- Holds the two limit switches that end a saddle's travel on its column.
- Datum: the saddle plate's back face, at the column's middle, at mid-height of the saddle.
- The switches need a flat face 100 mm behind the plate. Their screws lie on a vertical line 230 mm to the side.
- Each switch is 30 mm wide and has two M4 screws 21 mm apart, one above the other. The switches' centres are 25 mm above and below mid-height.
- The saddle plate is steel and has a window whose edge is 215 mm from the middle.
- Load: light switch forces; a fitter may lean on it with 500 N.
- The switching point must not drift.
- 40 pieces a year.

A folded bracket would be lighter, but thin sheet has little depth for M4 threads and bends when someone leans on it. A block of 100 × 20 flat bar in S235, sawn 100 mm long, gives the height, the flat face and the thread depth in one cut. It welds straight to the saddle.

With 500 N at its end, the bending stress in the bar at its foot is 50,000 / 6,667 = 7.5 MPa, so the switches stay where they were set.

The 20 mm thickness centres on the screw line. The block therefore stands from 220 to 240 mm and leaves 5 mm of plate beside the window for the weld.

Four M4 threads, 12 mm deep, lie in one row at 14.5 and 35.5 mm either side of the middle. The two switches then sit with 20 mm between them, and both can be reached with one key from behind.

The part in FreeCAD (millimetres):

```python
"""Switch riser. The origin is the middle of the switches' face, 100 behind the saddle plate and 230 to the side; x points up, y sideways and z backward, away from the plate."""

import FreeCAD as App
import Part
from FreeCAD import Vector

PITCH = {3: 0.5, 4: 0.7, 5: 0.8, 6: 1, 8: 1.25, 10: 1.5, 12: 1.75, 14: 2, 16: 2, 20: 2.5, 24: 3}  # ISO 261
SWITCH_SCREWS = 21
LIFT_SWITCH_Z = (-25, 25)
RISER_L, RISER_H, RISER_T = 100, 100, 20


def drilled(d, depth):
    return Part.makeCylinder(d / 2, depth, Vector(0, 0, -depth))


def blind_tapped(d, depth):
    """A thread of that depth, and its core hole three pitches deeper."""
    thread = drilled(d, depth)
    core = drilled(round(d - PITCH[d], 1), depth + 3 * PITCH[d])
    return thread.fuse(core)


riser = Part.makeBox(RISER_L, RISER_T, RISER_H, Vector(-RISER_L / 2, -RISER_T / 2, -RISER_H))
hole = blind_tapped(4, 12)
for z in LIFT_SWITCH_Z:
    for x in (-SWITCH_SCREWS / 2, SWITCH_SCREWS / 2):
        riser = riser.cut(hole.translated(Vector(z + x, 0, 0)))

result = riser.removeSplitter()
Part.show(result)
```
